- The finger grip of a friction tuning peg, 3,200 a year.
- Datum: its inner face, which bears on a fibre washer (12 mm outside, 6.4 mm bore) in a cup of 12.3 mm bore. The cup's rim stands 1 mm past the datum.
- Post: a plated 4.6 mm square with corners rounded to 5.95 mm across, ending 7 mm past the datum, with an M3 thread in its end.
- An M3 x 12 pan-head screw (head 5.6 x 2.4 mm), a 7 x 0.5 mm washer and a spring washer 0.8 mm thick when flat draw the button inward with about 75 N.
- The peghead shrinks, and the spring washer must then push the button along the post.
- Torque: up to 0.35 N m, by finger and thumb.
- The next peg's axis is 27 mm away, with an equal grip.
- No metal should meet the fingers.

The spring washer can only do its work if the button slides, so the square socket is 4.7 mm on a 4.6 mm post. That covers a moulder's scatter, at the price of about 3° of lost motion. The socket is 8 mm deep, 1 mm more than the post needs, so the screw never bottoms the post.

At this volume a small mould pays, and ABS is tough enough. The mould parts in the plane of the grip, and two slides core the socket and the screw's hole.

The hub is 10.6 mm across, to enter the cup, and leaves 2.9 mm of wall beside the socket's flats. Beyond the socket a 4.5 mm web takes the screw's pull. A recess, 7.3 mm wide and 4.5 mm deep, buries the 3.7 mm stack of head and washers.

The paddle is 20 mm wide, 12.5 high and 4 thick. At 0.35 N m the fingers press with about 22 N, 8 mm either side of the axis. Neighbours pass with 7 mm to spare.

The model, in CadQuery:

```python
"""Button. z = 0 bears on the fibre washer."""

import cadquery as cq

SQUARE = 4.6
HUB_D, BUTTON_L, BUTTON_W, BUTTON_T, PADDLE_L, PADDLE_SET = 10.6, 17, 20, 4, 12.5, 1.5
SOCKET, SOCKET_LEAD = SQUARE + 0.1, 0.3  # a slip fit on the plated square, so that the spring washer can move the button
SOCKET_L, BUTTON_HOLE, RECESS_D, RECESS_L = 8, 3.3, 7.3, 4.5


def turned(*points):
    """A half section (radius, z), revolved about z."""
    return cq.Workplane("XZ").polyline(points).close().revolve(360, (0, 0, 0), (0, 1, 0))


def button_cores():
    """The square socket, and the screw's hole with the recess for its head and washers."""
    mouth = (
        cq.Sketch()
        .rect(SOCKET + 2 * SOCKET_LEAD, SOCKET + 2 * SOCKET_LEAD)
        .vertices()
        .fillet(0.5 + SOCKET_LEAD)
    )
    lead = cq.Workplane("XY").placeSketch(mouth).extrude(SOCKET_LEAD, taper=45)
    socket = (
        cq.Workplane("XY")
        .rect(SOCKET, SOCKET)
        .extrude(SOCKET_L)
        .edges("|Z or >Z")
        .fillet(0.5)
        .union(lead)
    )
    floor = BUTTON_L - RECESS_L
    pin = turned((0, SOCKET_L), (BUTTON_HOLE / 2, SOCKET_L), (BUTTON_HOLE / 2 + 0.05, floor), (RECESS_D / 2, floor), (RECESS_D / 2 + 0.05, BUTTON_L), (0, BUTTON_L))
    return socket, pin


def button_body():
    hub = turned((0, 0), (HUB_D / 2, 0), (HUB_D / 2, BUTTON_L - 0.5), (HUB_D / 2 - 0.5, BUTTON_L), (0, BUTTON_L))
    body = (
        cq.Workplane("XZ")
        .center(0, BUTTON_L - PADDLE_L / 2 - PADDLE_SET)
        .slot2D(BUTTON_W, PADDLE_L)
        .extrude(BUTTON_T / 2, both=True, taper=2)
        .faces("|Y")
        .edges()
        .fillet(1.5)
        .union(hub)
    )
    # the two seams where the paddle leaves the hub
    r, y = HUB_D / 2, BUTTON_T / 2 + 0.5
    low, high = BUTTON_L - PADDLE_SET - PADDLE_L - 0.5, BUTTON_L - PADDLE_SET + 0.5
    right = cq.selectors.BoxSelector((r - 0.8, -y, low), (r + 0.2, y, high), boundingbox=True)
    left = cq.selectors.BoxSelector((-r - 0.2, -y, low), (-r + 0.8, y, high), boundingbox=True)
    return body.edges(right + left).fillet(0.6)


socket, pin = button_cores()
result = button_body().cut(socket).cut(pin)
```
